A depth camera looks forward out of the head of a robot's tower. It needs a bracket on the head's base plate.

Datum: the camera's back face, its centre line, and the top of the base plate.
- The camera weighs 72 g and measures 90 × 25 × 25 mm. Its optical axis is 44 mm above the plate.
- Its back has two M3 threads, 22.5 mm to each side of the axis, and a USB-C socket in the middle. The plug must go in with the camera mounted.
- The base plate has two M4 threads, 14 mm behind the camera's back and 20 mm to each side.
- A circuit board begins 27 mm behind the camera's back on the centre line.
- The robot brakes gently, at about 1 m/s²; the space is dry.
- One per robot, 60 a year.

With 72 g to carry, stiffness enough comes from a simple angle in 2 mm 5052 aluminium, cut by laser, bent once on the brake and tumbled.

The upright leg is 60 mm wide and 54 mm high. The camera screws on to its front face through two 3.4 mm holes, 44 mm up. The foot runs backward, under the cable, and is 22 mm long, so it ends 5 mm short of the circuit board. Its two 4.5 mm holes lie 14 mm behind the front face, clear of the bend, so the screw heads sit flat.

A notch 20 mm wide is cut from the top edge down to 37 mm. It frees the USB socket for plug and fingers, and because it is open at the top, the camera can come off with its cable still plugged in. Almost 11 mm of metal stays between the notch and each camera screw.

The model, in CadQuery:

```python
"""Camera bracket."""

import cadquery as cq

CAP_Z = 1402
CAP_T = 5
BAND_Z = (CAP_Z + CAP_T, 1482)
VISOR_Z = 1451
CLEAR = {2: 2.4, 2.5: 2.9, 3: 3.4, 4: 4.5, 5: 5.5, 6: 6.6, 8: 9}  # clearance hole for each screw

CAMERA_SCREWS = [(-22.5, 0), (22.5, 0)]
CAMERA_FOOT = [(-14, 20), (-14, -20)]

t, height = 2, VISOR_Z - BAND_Z[0]

part = (
    cq.Workplane("XZ")
    .polyline([(-22, 0), (0, 0), (0, height + 10), (-t, height + 10), (-t, t), (-22, t)])
    .close()
    .extrude(30, both=True)
    .edges(cq.selectors.NearestToPointSelector((0, 0, 0)))
    .fillet(2 * t)
    .edges(cq.selectors.NearestToPointSelector((-t, 0, t)))
    .fillet(t)
)

foot_holes = cq.Workplane("XY").pushPoints(CAMERA_FOOT).circle(CLEAR[4] / 2).extrude(t)
camera_holes = (
    cq.Workplane("YZ", origin=(0, 0, height))
    .pushPoints(CAMERA_SCREWS)
    .circle(CLEAR[3] / 2)
    .extrude(-t)
)
window = (
    cq.Workplane("YZ", origin=(0, 0, height - 7))
    .rect(20, 2 * 27)
    .extrude(-t)
    .translate((0, 0, 27))
    .edges("|X")
    .fillet(3)
)

result = part.cut(foot_holes).cut(camera_holes).cut(window)
```
